The front end of a servo motor bolts to the driven machine and carries the front bearing. Distances run rearward from the mounting face, angles counterclockwise from horizontal as seen from the rear.
- Machine: spigot 180 j6, 4 high; four M12 screws on a 215 circle at 45°; bed 120 below the axis. A coupling hub may reach to 0 and must run clear.
- Bearing: 90 x 23, front face at 12, radial load 3,800 N. A circlip 50 across turns just before it.
- Shaft 40; press-in seal ring 56 x 5.
- Brake: 138 across, front at 37, six M5 from the front on a 120 circle, first at 30°, 80 N m. Its 2 mm pilot presses on the bearing's outer ring.
- Housing: end face at 18, bore 171 H7 x 10, sealed; four M8 tie rods on a 195 circle, first at 54.5°; an 8 mm pin 94 below the axis.
- 300 N m peak passes to the machine.
- Lathes hold ±0.014 at the spigot.
- Yearly need: 1,000.

A round flange for these screws would be 250 mm across and strike the bed. This one is 214 mm square with its corners on that circle, which still leaves about 10 mm of metal outside each 14 mm hole.

Grey iron is sand-cast face down, with 1° of draft on the rim and 3° in the well behind the web. The web is 10.5 mm thick, and 9 mm at the shallow face pockets. The bearing hub has an 8 mm wall. Six ribs run out from it to carry the brake screws, whose heads sink below the face.

The hub ends at 36.8 mm, 0.2 mm short of the brake, so the brake's pilot clamps the bearing and not the casting. Inside the spigot the face lies 1.5 mm back, clear of a coupling hub. The tie rods screw into M8 threads through the 18 mm flange. The spigot's band is ±0.014 mm, which lets its lower limit fall 0.003 mm below j6.

CAD program (FreeCAD, mm):

```python
"""Flange shield."""

import math
import FreeCAD as App
import Part
from FreeCAD import Vector

CLEARANCE = {3: 3.4, 4: 4.5, 5: 5.5, 8: 9}
LEAD_IN = 0.5
CORD_GROOVE_W = 2.7
CORD_GROOVE_DEEP = 1.5
FRAME = 214
FLANGE_D, FLANGE_T, FLANGE_EDGE = 250, 18, 0.8
SPIGOT_D, SPIGOT_BORE, SPIGOT_H = 180, 170, 4
INNER_FACE_Z = 1.5  # inside the spigot the face lies behind the shaft's shoulder, so that a hub on the shaft runs clear
MOUNT_PCD, MOUNT_D = 215, 14
POCKET_R0, POCKET_R1, POCKET_ARC, POCKET_DEEP, POCKET_CORNER = 68, 83, 70, 1.5, 3
MOAT_R0, MOAT_R1, MOAT_DEEP = 33, 46, 3
THROAT_D, THROAT_CHAMFER = 56, 1
THROAT_DEEP, THROAT_STEP_D = 9, 54  # seat of the gap ring
BRAKE_PCD, BRAKE_SCREWS, BRAKE_ANGLE = 120, 6, 30
BRAKE_SINK_D, BRAKE_SINK_DEEP = 10, 5.2
TIE_PCD, TIE_ANGLE = 195, 54.5  # M8 tie rods
SAND_DRAFT, POCKET_DRAFT = 1, 3
WEB_T, WEB_FILLET = 12, 3  # from the mounting face to the back of the web between hub and register
HUB_D = 106  # bearing hub
REGISTER_D, REGISTER_BORE, REGISTER_H, REGISTER_PLAY = 171, 152, 8, 0.02  # H7/j6, centres a shield in the housing
REGISTER_GROOVE = 2.5  # from the housing's end to the O-ring groove
BOSS_W = 15  # ribs that carry the brake
TORQUE_PIN_AT = (0, -94)
TORQUE_PIN_D = 8
TORQUE_PIN_L = 16
BEARING_D = 90
BEARING_W = 23
SHOULDER_D, SHOULDER_RELIEF = 78, 1  # a shoulder touches the outer ring only
FRONT_BEARING_Z = 12
FRONT_SEAT_D = BEARING_D + 0.01
BRAKE_PILOT = 2
BRAKE_Z = FRONT_BEARING_Z + BEARING_W + BRAKE_PILOT
HUB_END_Z = BRAKE_Z - 0.2  # the brake stands off the flange's hub, so that its pilot clamps the bearing's outer ring
ORIGIN, AXIS = Vector(0, 0, 0), Vector(0, 0, 1)


def polar(r, degrees, z=0):
    return Vector(r * math.cos(math.radians(degrees)), r * math.sin(math.radians(degrees)), z)


def slope(degrees):
    return math.tan(math.radians(degrees))


def around(shape, count, start=0):
    """Copies of a shape, evenly spaced about the axis."""
    return [shape.rotated(ORIGIN, AXIS, start + i * 360 / count) for i in range(count)]


def revolved(points):
    """The solid of a half section (radius, z)."""
    section = [Vector(r, 0, z) for r, z in points]
    return Part.Face(Part.makePolygon(section + section[:1])).revolve(ORIGIN, AXIS, 360)


def register_section(z, way):
    """The outside of a shield's register from the housing's end at z, with its O-ring groove and lead-in."""
    r, root = (REGISTER_D - REGISTER_PLAY) / 2, REGISTER_D / 2 - CORD_GROOVE_DEEP
    steps = [(r, 0), (r, REGISTER_GROOVE), (root, REGISTER_GROOVE), (root, REGISTER_GROOVE + CORD_GROOVE_W), (r, REGISTER_GROOVE + CORD_GROOVE_W),
             (r, REGISTER_H - LEAD_IN), (r - LEAD_IN, REGISTER_H)]
    return [(x, z + way * h) for x, h in steps]


def flange_square(inset, z):
    a = FRAME / 2 - inset
    return Part.makePolygon([Vector(-a, -a, z), Vector(a, -a, z), Vector(a, a, z), Vector(-a, a, z), Vector(-a, -a, z)])


def flange_plate():
    inset = FLANGE_T * slope(SAND_DRAFT)
    square = Part.makeLoft([flange_square(0, 0), flange_square(inset, FLANGE_T)], True, True)
    return square.common(Part.makeCone(FLANGE_D / 2, FLANGE_D / 2 - inset, FLANGE_T))


def flange_well(top):
    """The cast hollow between the hub and the register, open up to top."""
    inner = lambda z: (HUB_D / 2 + (HUB_END_Z - z) * slope(POCKET_DRAFT), z)
    outer = lambda z: (REGISTER_BORE / 2 - (FLANGE_T + REGISTER_H - z) * slope(POCKET_DRAFT), z)
    well = revolved([inner(top), inner(WEB_T), outer(WEB_T), outer(top)])
    return well.makeFillet(WEB_FILLET, [e for e in well.Edges if abs(e.CenterOfMass.z - WEB_T) < 1e-4])


def flange_moat():
    start, end = Vector(MOAT_R0, 0, INNER_FACE_Z), Vector(MOAT_R1, 0, INNER_FACE_Z)
    middle = Vector((MOAT_R0 + MOAT_R1) / 2, 0, INNER_FACE_Z + MOAT_DEEP)
    section = Part.Wire([Part.Arc(start, middle, end).toShape(), Part.LineSegment(end, start).toShape()])
    return Part.Face(section).revolve(ORIGIN, AXIS, 360)


def pocket_outline(inset, z):
    """A ring sector with rounded corners, drawn in by inset."""
    r0, r1, corner = POCKET_R0 + inset, POCKET_R1 - inset, POCKET_CORNER - inset
    # centres of the corners
    m0, m1 = POCKET_R0 + POCKET_CORNER, POCKET_R1 - POCKET_CORNER
    a0 = POCKET_ARC / 2 - math.degrees(math.asin(POCKET_CORNER / m0))
    a1 = POCKET_ARC / 2 - math.degrees(math.asin(POCKET_CORNER / m1))
    c0, c1 = polar(m0, a0, z), polar(m1, a1, z)
    side = POCKET_ARC / 2 + 90
    p = [polar(r1, a1, z), c1 + polar(corner, (a1 + side) / 2), c1 + polar(corner, side),
         c0 + polar(corner, side), c0 + polar(corner, (side + a0 + 180) / 2), polar(r0, a0, z)]
    q = [Vector(v.x, -v.y, v.z) for v in p]
    curves = [Part.Arc(q[0], Vector(r1, 0, z), p[0]), Part.Arc(p[0], p[1], p[2]), Part.LineSegment(p[2], p[3]), Part.Arc(p[3], p[4], p[5]),
              Part.Arc(p[5], Vector(r0, 0, z), q[5]), Part.Arc(q[5], q[4], q[3]), Part.LineSegment(q[3], q[2]), Part.Arc(q[2], q[1], q[0])]
    return Part.Wire([c.toShape() for c in curves])


def flange_pockets():
    pocket = Part.makeLoft([pocket_outline(0, INNER_FACE_Z), pocket_outline(POCKET_DEEP * slope(20), INNER_FACE_Z + POCKET_DEEP)], True, True)
    return around(pocket, 4)


def rib_outline(inset, z):
    r = (BOSS_W + 2) / 2 - inset
    x0, x1 = BRAKE_PCD / 2 - 4, BRAKE_PCD / 2
    a, b, c, d = Vector(x0, -r, z), Vector(x1, -r, z), Vector(x1, r, z), Vector(x0, r, z)
    curves = [Part.LineSegment(a, b), Part.Arc(b, Vector(x1 + r, 0, z), c), Part.LineSegment(c, d), Part.Arc(d, Vector(x0 - r, 0, z), a)]
    return Part.Wire([e.toShape() for e in curves])


def brake_ribs():
    z = WEB_T - 1
    rib = Part.makeLoft([rib_outline(0, z), rib_outline((HUB_END_Z - z) * slope(POCKET_DRAFT), HUB_END_Z)], True, True)
    return around(rib, BRAKE_SCREWS, BRAKE_ANGLE)


face, seat, back = INNER_FACE_Z, FRONT_BEARING_Z, FLANGE_T
shield = flange_plate()
shield = shield.makeChamfer(FLANGE_EDGE, [e for e in shield.Edges if abs(e.CenterOfMass.z) < 1e-4])
# centring spigot, and the face inside it
r0, r1 = SPIGOT_BORE / 2, SPIGOT_D / 2
shield = shield.fuse(revolved([(r0, 0), (r0, LEAD_IN - SPIGOT_H), (r0 + LEAD_IN, -SPIGOT_H), (r1 - LEAD_IN, -SPIGOT_H), (r1, LEAD_IN - SPIGOT_H), (r1, 0)]))
shield = shield.cut(Part.makeCylinder(r0, face)).removeSplitter()
# register, hub and the ribs for the brake
shield = shield.fuse(revolved([(0, back), *register_section(back, 1), (BRAKE_PCD / 2, back + REGISTER_H), (BRAKE_PCD / 2, HUB_END_Z), (0, HUB_END_Z)])).removeSplitter()
shield = shield.cut(flange_well(HUB_END_Z + 1))
shield = shield.fuse(brake_ribs()).removeSplitter()
# throat and bearing seat
shield = shield.cut(revolved([(0, face), (THROAT_D / 2 + THROAT_CHAMFER, face), (THROAT_D / 2, face + THROAT_CHAMFER), (THROAT_D / 2, THROAT_DEEP), (THROAT_STEP_D / 2, THROAT_DEEP),
                              (THROAT_STEP_D / 2, seat - SHOULDER_RELIEF), (SHOULDER_D / 2, seat - SHOULDER_RELIEF), (SHOULDER_D / 2, seat), (FRONT_SEAT_D / 2, seat),
                              (FRONT_SEAT_D / 2, HUB_END_Z - LEAD_IN), (FRONT_SEAT_D / 2 + LEAD_IN, HUB_END_Z), (0, HUB_END_Z)]))
# cast recesses of the face
shield = shield.cut(flange_moat())
shield = shield.cut(flange_pockets())
for pcd, start, d in ((MOUNT_PCD, 45, MOUNT_D), (TIE_PCD, TIE_ANGLE, 8)):  # mounting holes, and M8 for the tie rods
    hole = Part.makeCylinder(d / 2, FLANGE_T + 2, Vector(pcd / 2, 0, -1))
    lead_in = Part.makeCone(d / 2 + LEAD_IN, 0, d / 2 + LEAD_IN, Vector(pcd / 2, 0, 0))
    shield = shield.cut(around(hole, 4, start))
    shield = shield.cut(around(lead_in, 4, start))
hole = Part.makeCylinder(CLEARANCE[5] / 2, HUB_END_Z + 2, Vector(BRAKE_PCD / 2, 0, -1))
sink = Part.makeCylinder(BRAKE_SINK_D / 2, face + BRAKE_SINK_DEEP, Vector(BRAKE_PCD / 2, 0, 0))
shield = shield.cut(around(hole, BRAKE_SCREWS, BRAKE_ANGLE))
shield = shield.cut(around(sink, BRAKE_SCREWS, BRAKE_ANGLE))
shield = shield.cut(Part.makeCylinder(TORQUE_PIN_D / 2, TORQUE_PIN_L / 2, Vector(*TORQUE_PIN_AT, back - TORQUE_PIN_L / 2)))

result = shield.removeSplitter()
Part.show(result)
```
